The disinfectant tank of a mobile robot is filled by hand through a plain plastic neck, 14 mm high and 69 mm outside at its foot, tapering by 1° a side to 68.5 mm at the top. A closure is needed that cleaning staff can pull off with wet gloves and that keeps liquid from slopping out as the robot brakes. The tank loses up to 2.6 L/h and must not build up a vacuum. A lid's ribs pass 20 mm above the neck's foot, and a spill rim stands 47 mm from its axis. 1,500 a year.

The neck has no thread, so the closure must hold by its own grip. A soft cap of EPDM rubber does, and EPDM stands up to water-based disinfectant. Its bore follows the neck's taper and is 0.8 mm smaller, a stretch of 1.2 %, which seals all round and still comes off by hand.

Top and skirt are 2 mm thick. The skirt ends 2 mm above the neck's foot, which leaves an edge for a gloved finger. The top lies 16 mm above the foot, 4 mm under the lid's ribs.

A 2 mm hole in the middle lets air in. At 2.6 L/h the air passes at only about 0.2 m/s, so no vacuum builds up; a few drops may come out in a hard stop, and the rim catches them. The cap is moulded in one piece without undercuts.

CAD program (build123d, mm):

```python
"""Filler cap. It is soft, and is stretched over the filler neck; the small hole vents the tank."""

import math
from build123d import *

THIN = 2.5  # wall of the filler neck
DRAFT = 1


def tan(degrees):
    return math.tan(math.radians(degrees))


FILLER_D = 64


def outline(points, plane=Plane.XY):
    """A polygon on a plane; a third number rounds that corner."""
    with BuildSketch(plane) as sketch:
        Polygon(*[p[:2] for p in points], align=None)
        for u, v, *radius in points:
            if radius:
                fillet(sketch.vertices().sort_by_distance((u, v, 0))[0], radius[0])
    return sketch.sketch


def level(z):
    return Plane.XY.offset(z)


def turned(profile):
    """A solid of revolution about Z, from radii and heights."""
    with BuildPart() as part:
        revolve(outline(profile, Plane.XZ), Axis.Z)
    return part.part


def cone(d, z0, z1, draft=DRAFT):
    """A drafted pin that is d across at z0 and narrows toward z1."""
    return turned([(0, z0), (d / 2, z0), (d / 2 - abs(z1 - z0) * tan(draft), z1), (0, z1)])


FILLER_H = 14
CAP_BORE = FILLER_D + 2 * THIN - 0.8


def filler_cap_body(inset):
    return cone(CAP_BORE + 2 * (2 - inset), -inset, FILLER_H + 2 - inset)


with BuildPart() as part:
    add(filler_cap_body(0))
    add(cone(CAP_BORE, 0, FILLER_H), mode=Mode.SUBTRACT)
    split(bisect_by=level(2), keep=Keep.TOP)
    Hole(1)

result = part.part
```
